Closes the underside of a small splash-proof servo, below its motor and circuit board. All depths are in mm below the seam with the body above.

- The body is 20.5x40.5 with R2 corners. Its lip, 18.3x38.4 with corners cut by 5.3, hangs down 0.9, and a 0.5 cord seal lies round it.
- The motor, 15 across, ends at 3.6. Its centre is 9.45 from the middle, away from the lead.
- The board's face is at 0.8 and carries parts on its underside.
- An insulating film 0.1 thick will line the floor.
- At the lead's end a rubber tongue, 5.9 wide, reaches down to 1.25 and must be pressed upward slightly.
- Four M2x6 pan screws on 16x36, with heads 3.5 across and 1.3 high, which may not stand out.
- The frame leaves 6 below the seam.
- Quantity: 5,000 a year.

The motor sets the depth. The tray's floor lies 3.8 mm below the seam, which leaves 0.1 mm between film and motor. With a 0.7 mm floor the cover is 4.5 mm high.

It is milled from 6061-T6. Milling suits the three steps inside: the tray, a seat for the body's lip at 1.1 mm below the seam, and a rebate 0.4 mm high that squeezes the cord by a fifth. The seat also presses the rubber tongue up by 0.15 mm, so the seal has a wall behind it there too.

Pockets 1.5 mm deep hide the screw heads at the corners and leave 3 mm of metal under them. The tray's own corners are cut off by 5.5 mm, which keeps 0.65 mm of wall between tray and pocket. The screw holes lie outside the seal, so they need no rings. The lower edge is broken by 0.15 mm.

CAD program (FreeCAD, mm):

```python
"""Bottom cover. z runs up from its underside, so the seam with the body is at z = 4.5."""

import math
import FreeCAD as App
import Part
from FreeCAD import Vector

WIDTH = 20.5
LENGTH = 40.5
CORNER_R = 2
LOW_SEAM = 4.5
SCREW_X, SCREW_Y = 16, 36
POCKET_R = 2.25
LOW_POCKET = 1.5
EDGE_BREAK = 0.15
M2_FREE = 2.2
RIM_X, RIM_Y, RIM_CUT, RIM_R = 9.2, 19.25, 5.3, 3  # the seat of the body's lip, an octagon that passes inside the screws
REBATE_W = 0.6
REBATE_H = 0.4
TRAY_X, TRAY_Y, TRAY_CUT, TRAY_STEP, FLOOR_T = 8.7, 18.7, 5.5, 3.4, 0.7
SCREWS = [(i * SCREW_X / 2, j * SCREW_Y / 2) for j in (1, -1) for i in (-1, 1)]


def round_upright_edges(solid, radius):
    edges = [e for e in solid.Edges if abs(e.Vertexes[0].Z - e.Vertexes[-1].Z) > 0.01]
    return solid.makeFillet(radius, edges)


def rounded_box(width, length, height, radius, x=0.0, y=0.0):
    """A box with rounded upright edges, centred on x, y and standing on z = 0."""
    box = Part.makeBox(width, length, height, Vector(x - width / 2, y - length / 2, 0))
    return round_upright_edges(box, radius)


def octagon(z, grow=0.0, x=RIM_X, y=RIM_Y, cut=RIM_CUT):
    """The inner outline of a cover, grown all round, from z up to the seam."""
    x, y, cut = x + grow, y + grow, cut + grow * (2 - math.sqrt(2))
    points = [
        Vector(x, y - cut, z),
        Vector(x - cut, y, z),
        Vector(-x + cut, y, z),
        Vector(-x, y - cut, z),
        Vector(-x, -y + cut, z),
        Vector(-x + cut, -y, z),
        Vector(x - cut, -y, z),
        Vector(x, -y + cut, z),
    ]
    face = Part.Face(Part.makePolygon(points + points[:1]))
    return round_upright_edges(face.extrude(Vector(0, 0, LOW_SEAM - z)), RIM_R + grow)


def screw_pockets():
    """The four corner pockets, open to both sides."""
    return [
        rounded_box(4 * POCKET_R, 4 * POCKET_R, LOW_POCKET, POCKET_R,
                    i * (SCREW_X / 2 + POCKET_R), j * (SCREW_Y / 2 + POCKET_R))
        for i in (-1, 1) for j in (-1, 1)
    ]


cover = rounded_box(WIDTH, LENGTH, LOW_SEAM, CORNER_R)
cover = cover.makeChamfer(EDGE_BREAK, [e for e in cover.Edges if e.CenterOfMass.z < 0.01])
for pocket in screw_pockets():
    cover = cover.cut(pocket)
for x, y in SCREWS:
    cover = cover.cut(Part.makeCylinder(M2_FREE / 2, LOW_SEAM, Vector(x, y, 0)))

# Tray, the seat of the body's lip and the seal's rebate
cover = cover.cut(octagon(FLOOR_T, 0.0, TRAY_X, TRAY_Y, TRAY_CUT))
cover = cover.cut(octagon(TRAY_STEP))
cover = cover.cut(octagon(LOW_SEAM - REBATE_H, REBATE_W))

result = cover.removeSplitter()
Part.show(result)
```
